The box that holds a breaker's closing spring needs a rear plate that fixes it to the mechanism's wall and carries the rear ends of two latch shafts. Taking the handle's axis as datum, the box is 52 mm wide inside with its floor 32 below; the wall has M5 threads 18 to each side, at 10 below and 16 above, and a 16 mm bush on the axis that stands 8 proud; the 8 mm latch shafts lie 18 to each side and 22 below, and end 0.2 short of the wall. A button's stem passes 31 above the axis and a wheel turns 8.2 ahead of the wall; the latch loads one shaft end with 530 N, while a hand pushes the handle sideways with 220 N, 180 ahead of the wall. Indoor use, 400 a year.

This plate does two jobs: it is the box's foot and a bearing for the latch shafts. I cut it from 3 mm S235 by laser and ream the two 8 mm bearings. The loaded shaft has 2.4 mm of bearing behind its chamfer, so 530 N / (8 x 2.4) = 28 MPa, which is low for a shaft that only rocks.

The hand's 220 N x 180 mm makes 40 N m. Over the 36 mm between the screws that is 1.1 kN on a pair, or about 550 N on each M5.

The middle hole is 16.5, so it clears the bush by 0.25 all round and the wall alone locates the bush. The plate is 52 wide and starts 32 below the axis, so it can be welded to both sides and the floor. It stops 26 above the axis, which leaves 5 under the button's stem. It is zinc plated with the box.

The part in CadQuery (millimetres):

```python
"""Box back."""

import cadquery as cq

PLATE = 4
SHEET = 3
SHAFT_Z = 222
BUSH_D = 16
BOX_W = 56
BOX_Z = (188, 317)
BOX_T = 2
BOX_SCREWS = [(y, z) for y in (-18, 18) for z in (212, 238)]
NOTCH_R = 16
CLOSING_LATCH = (-NOTCH_R - PLATE / 2, -22)
HOLDING_PAWL = (-CLOSING_LATCH[0], CLOSING_LATCH[1])

half = BOX_W / 2 - BOX_T
bottom, top = BOX_Z[0] + BOX_T - SHAFT_Z, 26

result = (
    cq.Workplane("YZ")
    .center(0, (bottom + top) / 2)
    .rect(2 * half, top - bottom)
    .extrude(-SHEET)
    .edges("|X")
    .fillet(BOX_T + 0.5)
    .faces(">X")
    .workplane(origin=(0, 0, 0))
    .pushPoints([(0, 0)])
    .hole(BUSH_D + 0.5)
    .pushPoints([CLOSING_LATCH, HOLDING_PAWL])
    .hole(8)
    .pushPoints([(y, z - SHAFT_Z) for y, z in BOX_SCREWS])
    .hole(5.5)
)
```
